- Job: ties a robot's standing waist shaft to its foot, so that the waist gears have something to push against. Torque up to 500 N m, both ways.
- Shaft and foot sit in separate bearings, so their axes are slightly offset and tilted; the tie must not force them.
- Datum: the foot's seat, a ring from 196 to 240 mm across. The main bearing's outer ring clamps the part there, with twelve M8 on a 217 mm circle.
- The shaft's end, with a 0.15 mm friction shim on it, is 15.52 mm above the seat and 69 mm across, with twelve M6 on a 57 mm circle. A clamp ring of 72 mm presses from below.
- The bearing's inner ring, 115 mm in the bore, turns directly above, flush with the outer ring's underside.
- Cables pass through a 44 mm bore. Below the seat's opening there is free room.
- 1,000 a year, dry and indoors.

The tie has to be stiff in torsion and soft in tilt, which is what a thin shell does. I press a hat from 1.52 mm DC01, a steel that draws well. In torsion the sheet works in shear: just outside the clamped crown, 500,000 / (2π x 35² x 1.52) = 43 MPa.

The crown stands 14 mm above the clamped edge, to meet the shaft through the bearing's bore. Between hat and clamped edge the brim has a ring fold, which lets the crown tilt, and rise or sink a little. The brim also lies 2 mm lower than the clamped edge, because the bearing's inner ring turns right above it.

Sideways the plate hardly gives, because there too the sheet works in shear: a few hundredths of a millimetre already press on the bearings with several kilonewtons. So as drawn it takes the tilt of the axes, but not their offset. The crown is therefore screwed to the shaft first, and the edge to the foot where it then lies; the 9 mm holes leave the M8 screws 0.5 mm each way. That can't take up what the shaft's axis wanders as the robot turns, and closer bearing seats don't cure it: even 0.02 mm would still press with a kilonewton or more.

So this plate must give way to a tie with two soft joints: two packs of thin spring steel discs, as in a disc coupling, sized for 500 N m and 30 mm apart on a stiff tube. An offset then only tilts the tube: 0.05 mm makes 0.05 / 30 = 0.0017 rad, or 0.1°, and such packs commonly take 0.5°. The upper pack sits in the bearing's bore, under the shaft's end. The lower one hangs in the free room, in a stiff dish whose 1.52 mm rim is clamped on the seat. Both packs and the tube leave the 44 mm for the cables.

The blank is laser cut and drawn in two steps with 4 mm inside radii. Trimming and piercing come last, so the two circles of twelve holes aren't pulled out of place. The middle opening is 46 mm, 1 mm clear of the cable bore all round.

CAD program (FreeCAD, mm):

```python
"""Coupling plate."""

import math

import FreeCAD as App
import Part
from FreeCAD import Vector

CLEAR = {3: 3.4, 4: 4.5, 5: 5.5, 6: 6.6, 8: 9, 10: 11, 16: 18}


def polar(r, angle):
    return r * math.cos(math.radians(angle)), r * math.sin(math.radians(angle))


def circle_of(d, count, start=0):
    return [polar(d / 2, start + 360 * k / count) for k in range(count)]


def discs(d, z0, z1, points):
    """Round pockets, d across, from z0 to z1."""
    return [Part.makeCylinder(d / 2, z1 - z0, Vector(x, y, z0)) for x, y in points]


def bent(points, thickness, radius):
    """The section of a bent sheet along its middle line."""
    points = [Vector(x, 0, z) for x, z in points]
    r = radius + thickness / 2

    # points on the middle line with its direction there: both ends, and three for each bend
    stations = [(points[0], (points[1] - points[0]).normalize())]
    for before, corner, after in zip(points, points[1:], points[2:]):
        d1 = (corner - before).normalize()
        d2 = (after - corner).normalize()
        half = d1.getAngle(d2) / 2
        setback = r * math.tan(half)
        inward = (d2 - d1).normalize()
        stations += [
            (corner - d1 * setback, d1),
            (corner + inward * (r / math.cos(half) - r), (d1 + d2).normalize()),
            (corner + d2 * setback, d2),
        ]
    stations.append((points[-1], (points[-1] - points[-2]).normalize()))

    upper = [p + Vector(-d.z, 0, d.x) * (thickness / 2) for p, d in stations]
    lower = [p - Vector(-d.z, 0, d.x) * (thickness / 2) for p, d in reversed(stations)]

    edges = []
    for side, following in ((upper, lower), (lower, upper)):
        for i in range(0, len(side) - 1, 3):
            edges.append(Part.LineSegment(side[i], side[i + 1]).toShape())
            if i + 3 < len(side):
                edges.append(Part.Arc(side[i + 1], side[i + 2], side[i + 3]).toShape())
        edges.append(Part.LineSegment(side[-1], following[0]).toShape())
    return Part.Face(Part.Wire(edges))


BEARING_OUTSIDE = 240
OUTER_BOLTS = circle_of(217, 12, 15)
HAT_SHEET, HAT_HEIGHT, HAT_R, HAT_FOLD_R, HAT_RADIUS = 1.52, 14, 50, 88, 4
CROWN_BOLTS, CABLE_BORE = circle_of(57, 12), 44
HAT_BRIM = BEARING_OUTSIDE / 2 - 0.5


def hat_line(start, end):
    """The middle of the coupling plate's sheet: crown, wall, brim with its ring fold, and the clamped edge."""
    m, brim = HAT_SHEET / 2, HAT_SHEET / 2 - 2
    return [(start, HAT_HEIGHT + m), (HAT_R - 4, HAT_HEIGHT + m), (HAT_R + 2, brim), (HAT_FOLD_R - 9, brim), (HAT_FOLD_R - 2, brim - 4), (HAT_FOLD_R + 7, m), (end, m)]


section = bent(hat_line(CABLE_BORE / 2 + 1, HAT_BRIM), HAT_SHEET, HAT_RADIUS)
part = section.revolve(Vector(0, 0, 0), Vector(0, 0, 1), 360)
holes = discs(CLEAR[8], -1, 3, OUTER_BOLTS)
holes += discs(CLEAR[6], 0, 2 * HAT_HEIGHT, CROWN_BOLTS)

result = part.cut(Part.makeCompound(holes))
Part.show(result)
```
